The power board of a lifting drone must come out downwards for service, through a round 180 mm opening in the frame's lower plate. The part wanted here closes that opening and carries the board. Positions are from the opening's centre.

- It hangs under the lower plate on four M3 screws, at radius 125 and angles 30, 150, 210 and 330 degrees.
- The board stands above it on four M3 spacers at radius 54, at the same angles.
- Two battery packs of 2.6 kg lie below, their tops 11 mm under the lower plate, with a 17 mm gap between them along y = 0. Foam pads stuck to this part must keep them from lifting.
- Rain that gets into the bay above must run out between the packs.

One per machine, 200 a year.

It is a flat part with holes, so I cut it by laser from 1.5 mm 6061 and anodise it. No tool is needed for 200 a year. That thickness leaves 9.5 mm above the packs for the foam.

The disc is 192 mm across and so laps the opening's edge by 6 mm all round. The four screws lie outside it at radius 125. A full disc out to there would be mostly idle metal, so four 16 mm wide tabs reach them instead, blended into the disc with 10 mm radii where a tab would otherwise start at a sharp corner.

All eight screw holes are 3.4 mm, for M3 with some play. Two 5 mm drains sit at 87 mm to each side on y = 0. That is just inside the opening's edge, where water collects, and above the gap between the packs.

The model, in FreeCAD:

```python
"""Belly plate. Carries the distribution board, and hangs on four of the standoffs' screws."""

import math
import FreeCAD as App
import Part
from FreeCAD import Vector


def sin(angle):
    return math.sin(math.radians(angle))


def cos(angle):
    return math.cos(math.radians(angle))


def polar(radius, angle):
    return radius * cos(angle), radius * sin(angle)


BOTH = (1, -1)
CLEAR = {3: 3.4, 4: 4.5}  # clearance holes
ARMS = range(6)
PLATE_T = 1.5
STANDOFFS = [polar(125, 30 + 60 * k) for k in ARMS]
BELLY_D, BELLY_LAP, BELLY_TAB = 180, 6, 16  # the distribution board drops out through the lower plate on a plate of its own
BELLY_SCREWS = [at for k, at in enumerate(STANDOFFS) if k % 3 != 1]  # the frame has six standoffs; this plate hangs on the screws of these four
DRAIN_D, BELLY_DRAINS = 5, [(side * 87, 0) for side in BOTH]  # the bay drains between the packs
BOARD_SCREWS = [polar(54, angle) for angle in (30, 150, 210, 330)]

# The outline runs counterclockwise: out along a tab, round its end, back, and along the rim to the next tab
rim = BELLY_D / 2 + BELLY_LAP
half = math.degrees(math.asin(BELLY_TAB / 2 / rim))  # half the angle that a tab takes of the rim
outline = []
for at, angle, following in zip(BELLY_SCREWS, (30, 150, 210, 330), (150, 210, 330, 390)):
    centre = Vector(*at, 0)
    root_1 = Vector(*polar(rim, angle - half), 0)
    end_1 = centre + Vector(*polar(BELLY_TAB / 2, angle - 90), 0)
    tip = centre + Vector(*polar(BELLY_TAB / 2, angle), 0)
    end_2 = centre + Vector(*polar(BELLY_TAB / 2, angle + 90), 0)
    root_2 = Vector(*polar(rim, angle + half), 0)
    middle = Vector(*polar(rim, (angle + following) / 2), 0)
    next_root = Vector(*polar(rim, following - half), 0)
    outline += [
        Part.LineSegment(root_1, end_1).toShape(),
        Part.Arc(end_1, tip, end_2).toShape(),
        Part.LineSegment(end_2, root_2).toShape(),
        Part.Arc(root_2, middle, next_root).toShape(),
    ]
plate = Part.Face(Part.Wire(outline)).extrude(Vector(0, 0, PLATE_T))

# Blend the tabs into the rim
roots = [
    e for e in plate.Edges
    if e.BoundBox.ZLength > PLATE_T / 2
    and abs(math.hypot(e.CenterOfMass.x, e.CenterOfMass.y) - rim) < 0.01
]
plate = plate.makeFillet(10, roots)

holes = [Part.makeCylinder(CLEAR[3] / 2, PLATE_T + 2, Vector(x, y, -1)) for x, y in BELLY_SCREWS + BOARD_SCREWS]
holes += [Part.makeCylinder(DRAIN_D / 2, PLATE_T + 2, Vector(x, y, -1)) for x, y in BELLY_DRAINS]
plate = plate.cut(holes)

result = plate
Part.show(result)
```
